This front end of a 60 mm square servo motor centres in a machine's 50 H7 bore with a standard pilot 3 mm high, takes four M5 cap screws on a 70 mm circle, and holds a shielded ball bearing, 35 across and 11 wide, from 10.5 mm behind the mounting face to 0.5 ahead of it; the bearing may have no end play although lengths scatter by 0.1, and its inner ring, 21 across, must be reachable from the front. Behind, a tube of 56 mm bore butts 9.5 mm from the mounting face, earths this part through that joint and is sealed by a 54 x 1 O-ring, four M3 screws, at (-26.8, 16.5) as seen from the front and every quarter turn, end 5 mm short of that face, and potted coils begin 13.7 mm behind it within a radius of 21 and 12.8 mm beyond 22. The bearing brings 412 N across and up to 110 N along, and 60,000 are needed a year.

At 60,000 a year I die-cast it in A380 and machine only what must be true. The mounting face, pilot, bearing seat, spigot and the joint face round the spigot are turned after painting. The joint face must stay bare, because the earth comes through it.

The bearing rests on a lip with a 26 mm opening, wide enough for a press tool on the inner ring. Behind it, a groove with a 15 degree flank takes a bevelled circlip, which wedges the bearing on the lip and absorbs the 0.1 mm scatter. The seat is 35.02 mm, so retaining compound must stop the outer ring from creeping.

The hub is 41 mm outside and ends 13.3 mm behind the mounting face, 0.4 clear of the coils. A cored pocket with eight ribs parts it from the spigot and keeps the casting's walls thin. The spigot is 2.7 mm long, with the O-ring's groove 0.8 deep.

The flange is 6 mm thick. Behind it the corners are recessed for the M5 heads. The M3 threads run right through, and the screws use 4.5 mm of them.

The part in FreeCAD (millimetres):

```python
"""Front bracket. The mounting face is at z = 0, and Z points forward, along the shaft."""

import math
import FreeCAD as App
import Part
from FreeCAD import Vector

SQUARE = 60
FLAT = 39  # what the corner recesses leave of each side
RECESS_R = 5  # room for an M5 cap screw's head and its key
DRAFT = 1  # outer faces of the casting
CORE_DRAFT = 2  # inner faces of the castings
LEAD_IN = 0.3
SCREW_OUT, SCREW_ASIDE = 26.8, 16.5  # the screws in the corners, from the axis
FRAME_SCREWS = [(-SCREW_OUT, SCREW_ASIDE), (SCREW_ASIDE, SCREW_OUT), (SCREW_OUT, -SCREW_ASIDE), (-SCREW_ASIDE, -SCREW_OUT)]
FLANGE_T, FLANGE_R = 6, 4.5
BOLT_CIRCLE, BOLT_HOLE, BOLT_SINK = 70, 5.5, 6.5
PILOT_D, PILOT_H = 49.99, 3
LIP_D, LIP_T = 26, 2.5
FRONT_LENGTH = 9.5
BRACKET_EDGE_R = 1.5
THREAD_SINK = 3.6
FRONT_BEARING = (15, 35, 11)  # 6202: bore, outside, width
FRONT_BEARING_AT = PILOT_H - LIP_T - FRONT_BEARING[2]
FRONT_SEAT_D = 35.02  # retaining compound keeps the outer ring from creeping
CIRCLIP_T = 1.5
CIRCLIP_GROOVE_D = 37.8
BEVEL, BEVEL_FROM_D = 15, 34.6  # ring and groove wedge the bearing on the lip, and take up 0.1 either way
FRONT_HUB_D, FRONT_HUB_END = 41, -13.3
FRONT_FLOOR = -2.5  # of the pocket between hub and spigot
RIB_T, FRONT_RIBS, FRONT_RIB_H = 2, 8, 5
CAST_FILLET = 1.2
SPIGOT_H, SPIGOT_WALL, SPIGOT_PLAY = 2.7, 2.1, 0.03  # the spigot enters the tube behind
GLAND_W = 1.3
GLAND_DEPTH = 0.8
GLAND_AT = 0.4
STATOR_D = 56


def lean(height, degrees):
    """How far a drafted face moves over that height."""
    return abs(height) * math.tan(math.radians(degrees))


def outline(corner, z, inset=0):
    """A closed wire at height z: the arcs of one corner, repeated on all four, with lines between them.

    Each arc is (centre, radius, start, end), in degrees; those that run clockwise are hollow.
    """
    arcs = []
    for quarter in (0, 90, 180, 270):
        turn = App.Rotation(Vector(0, 0, 1), quarter)
        for (x, y), radius, start, end in corner:
            r = radius - math.copysign(inset, end - start)
            angles = [math.radians(a) for a in (start, (start + end) / 2, end)]
            arcs.append([turn.multVec(Vector(x + r * math.cos(a), y + r * math.sin(a), z)) for a in angles])
    edges = []
    for arc, following in zip(arcs, arcs[1:] + arcs[:1]):
        edges.append(Part.Arc(*arc).toShape())
        edges.append(Part.LineSegment(arc[-1], following[0]).toShape())
    return Part.Wire(edges)


def tapered(corner, height, degrees):
    """The outline drawn out from z = 0, up or down, with its sides leaning in by the draft."""
    return Part.makeLoft([outline(corner, 0), outline(corner, height, lean(height, degrees))], True, True)


def rounded(size, radius):
    """The corner of a rounded square."""
    c = size / 2 - radius
    return [((c, c), radius, 0, 90)]


def body_outline(edge_r):
    """The corner of the square with four recessed corners."""
    out, aside, recess = SQUARE / 2 - edge_r, FLAT / 2 - edge_r, FLAT / 2 + RECESS_R
    return [((out, aside), edge_r, 0, 90), ((recess, recess), RECESS_R, 270, 180), ((aside, out), edge_r, 0, 90)]


def revolved(points):
    """The solid that a section of (radius, z) points makes about Z."""
    section = Part.Face(Part.makePolygon([Vector(r, 0, z) for r, z in [*points, points[0]]]))
    return section.revolve(Vector(0, 0, 0), Vector(0, 0, 1), 360)


def spigot_profile(face):
    """From the root rearward: O-ring groove, register, lead-in."""
    r, floor = (STATOR_D - SPIGOT_PLAY) / 2, STATOR_D / 2 - GLAND_DEPTH
    groove = [(r, GLAND_AT), (floor, GLAND_AT), (floor, GLAND_AT + GLAND_W), (r, GLAND_AT + GLAND_W)]
    steps = [(r, 0), *groove, (r, SPIGOT_H - LEAD_IN), (r - LEAD_IN, SPIGOT_H)]
    return [(x, face - z) for x, z in steps]


def bevel_width(diameter):
    """The circlip's thickness, and its groove's width behind the bearing's face, at that diameter."""
    return CIRCLIP_T - lean((diameter - BEVEL_FROM_D) / 2, BEVEL)


FRONT_SPIGOT = spigot_profile(-FRONT_LENGTH)
PILOT = [(PILOT_D / 2 - LEAD_IN, PILOT_H), (PILOT_D / 2, PILOT_H - LEAD_IN), (PILOT_D / 2, 0)]
FRONT_BORE = [(FRONT_SEAT_D / 2 + LEAD_IN, FRONT_HUB_END), (FRONT_SEAT_D / 2, FRONT_HUB_END + LEAD_IN),
              (FRONT_SEAT_D / 2, PILOT_H - LIP_T), (LIP_D / 2, PILOT_H - LIP_T), (LIP_D / 2, PILOT_H)]
GROOVE_FLANK = [(d / 2, FRONT_BEARING_AT - bevel_width(d)) for d in (BEVEL_FROM_D, CIRCLIP_GROOVE_D)]
GROOVE_RELIEF = 0.2  # the groove reaches under the bearing, so that the ring bears on it and not on the flank


def front_pocket(past=1):
    """The ribbed pocket that the die's core leaves between hub and spigot."""
    inner, outer, end = FRONT_HUB_D / 2, STATOR_D / 2 - SPIGOT_WALL, FRONT_HUB_END - past
    out, down = lean(past, CORE_DRAFT), lean(FRONT_HUB_END - FRONT_FLOOR, CORE_DRAFT)
    floor = [(inner + down, FRONT_FLOOR), (outer - down, FRONT_FLOOR)]
    pocket = revolved([(inner - out, end), *floor, (outer + out, end)])
    floor_edges = [e for e in pocket.Edges
                   if isinstance(e.Curve, Part.Circle) and abs(e.CenterOfMass.z - FRONT_FLOOR) < 0.01]
    pocket = pocket.makeFillet(CAST_FILLET, floor_edges)

    root, tip = RIB_T / 2 + lean(FRONT_RIB_H, CORE_DRAFT), RIB_T / 2
    section = [(-root, FRONT_FLOOR), (root, FRONT_FLOOR), (tip, FRONT_FLOOR - FRONT_RIB_H), (-tip, FRONT_FLOOR - FRONT_RIB_H)]
    points = [Vector(inner - 2, y, z) for y, z in section]
    rib = Part.Face(Part.makePolygon(points + points[:1])).extrude(Vector(outer - inner + 4, 0, 0))
    ribs = [rib.rotated(Vector(0, 0, 0), Vector(0, 0, 1), i * 360 / FRONT_RIBS) for i in range(FRONT_RIBS)]
    return pocket.cut(ribs)


def front_block(stock=0):
    """Flange and body of the front bracket, drafted from the mounting face."""
    flange = tapered(rounded(SQUARE, FLANGE_R), -FLANGE_T, DRAFT)
    body = tapered(body_outline(BRACKET_EDGE_R), -FRONT_LENGTH - stock, DRAFT)
    return flange.fuse(body).removeSplitter()


def countersunk_hole(x, y, radius, sink_radius, depth):
    """A hole down from the mounting face, with a 90 degree countersink."""
    at, down = Vector(x, y, 0), Vector(0, 0, -1)
    sink = Part.makeCone(sink_radius, radius, sink_radius - radius, at, down)
    return Part.makeCylinder(radius, depth, at, down).fuse(sink)


hub = [(FRONT_HUB_D / 2 + 1, -FRONT_LENGTH - SPIGOT_H), (FRONT_HUB_D / 2 + 1, FRONT_HUB_END), (0, FRONT_HUB_END)]
bracket = front_block().fuse(revolved([(0, PILOT_H), *PILOT, *FRONT_SPIGOT, *hub])).removeSplitter()
bracket = bracket.cut(front_pocket())
bracket = bracket.cut(revolved([(0, FRONT_HUB_END), *FRONT_BORE, (0, PILOT_H)]))
groove = [*GROOVE_FLANK, *[(r, FRONT_BEARING_AT + GROOVE_RELIEF) for r, _ in reversed(GROOVE_FLANK)]]
bracket = bracket.cut(revolved(groove))

holes = []
for angle in (45, 135, 225, 315):
    a = math.radians(angle)
    holes.append(countersunk_hole(BOLT_CIRCLE / 2 * math.cos(a), BOLT_CIRCLE / 2 * math.sin(a),
                                  BOLT_HOLE / 2, BOLT_SINK / 2, FLANGE_T + 1))
for x, y in FRAME_SCREWS:
    holes.append(countersunk_hole(x, y, 3 / 2, THREAD_SINK / 2, FRONT_LENGTH + 1))  # M3

result = bracket.cut(holes).removeSplitter()
Part.show(result)
```
